The high end of a drone catapult stands on four tubes: two legs and, further back, two braces. Each pair is welded to a plate that is screwed under the rail and comes off for transport. Design one plate that serves both places; 48 a year.

Datum is the plate's centre, x along the rail. Above it lies the foot of a cross-piece, 12.7 mm wide in x, with two M6 threads, 13 mm deep, at y ±18. Below it the tubes, 38.1 mm in diameter, meet the plate with their centres at y ±58. The legs lean 34° from square, mostly outward; the braces lean 51°, mostly along the rail.

The launch kicks the rail back with 3 kN. At the end of the run a buffer stops the carriage with about 20 kN; less the air's 3 kN, that throws the rail forward, uphill, with up to 17 kN. Take it that one plate may have to pass either load alone. Everything stands outdoors.

The braces decide the size. A 38.1 mm tube cut at 51° leaves an oval about 61 mm long. On a plate of 84 × 186 mm, both the legs' and the braces' ovals keep at least 12 mm of metal all round for the weld, so one plate does for both pairs.

It is 9.53 mm thick, in 6061 to match the welded tubes. That is stiff enough to stay flat against a cross-piece only 12.7 mm wide, and heavy enough to take the weld's heat without much warping. An M6 × 20 screw then still has 10.5 mm of thread.

The two 6.6 mm holes are at y ±18. Screw heads come from below, and 12 mm remains between a head and the nearest tube, so a key fits.

With 3 kN on two M6 screws the shear is 1,500 / 20.1 = 75 MPa. The slanting braces also pull down with about 1.4 kN each. They do so at y ±58, so the plate levers on the cross-piece, and each screw feels about 1.4 × 58 / 18 = 4.5 kN. The braces' axes meet the plate's underside, 9.53 mm below the joint, and half the cross-piece's width is all the lever against that: 3 × 9.53 / 6.35 / 2 = 2.3 kN more. The 6.8 kN are 340 MPa, and with the shear about 360 MPa. That is within the 640 MPa of class 8.8.

The buffer's push would be too much for the screws alone. It would put 8,500 / 20.1 = 423 MPa of shear on each, and class 8.8 yields in shear at about 370 MPa. So the plate has a stop welded on top: a 6061 bar 60 mm long in y, 20 mm wide and 6.35 mm high, centred on y 0 and touching the cross-piece's uphill face. The 17 kN press on it with 45 MPa.

The stop is welded along its uphill side and its ends only, with a 12.7 mm bar screwed on as a gauge, so that no bead gets under the cross-piece. Fillets of 5 mm have 100 × 3.5 = 350 mm² of throat. That makes 49 MPa, about half of what welded 6061 bears in shear. The tubes are welded on with the stop uphill, for legs and braces alike. The holes' play of 0.3 mm a side lets the stop be pushed home before the screws are tightened.

The screws then only keep the plate from tilting. The push meets the stop 3.2 mm above the joint and the braces 9.53 mm below it, a lever of 12.7 mm, while the braces press the plate up with 16 kN. That leaves (17 × 12.7 - 16 × 6.35) / 6.35 / 2 = 9 kN on each screw, or 450 MPa, again within the 640 MPa. The 10 mm corners spare hands in transport.

The part in OpenSCAD (millimetres):

```openscad
// Leg pad.

$fn = 96;

SADDLE_SCREW_Y = 18;
LEG_TOP_Y = 58;
SHOE_T = 9.53;
SADDLE_T = 12.7;  // the cross-piece, along the rail
PAD_STOP = [20, 60, 6.35];
CLEAR_M6 = 6.6;
eps = 0.01;

module rectangle_rounded(width, height, r) {
    offset(r = r)
        square([width - 2 * r, height - 2 * r], center = true);
}

module holes(points, diameter) {
    for (p = points)
        translate(p)
            circle(d = diameter);
}

module leg_pad() {
    linear_extrude(height = SHOE_T, center = true)
        difference() {
            rectangle_rounded(84, 2 * LEG_TOP_Y + 70, 10);
            holes([for (s = [-1, 1]) [0, s * SADDLE_SCREW_Y]], CLEAR_M6);
        }

    // welded on, uphill of the cross-piece: takes the buffer's push off the screws
    translate([SADDLE_T / 2, -PAD_STOP[1] / 2, SHOE_T / 2 - eps])
        cube(PAD_STOP + [0, 0, eps]);
}

leg_pad();
```
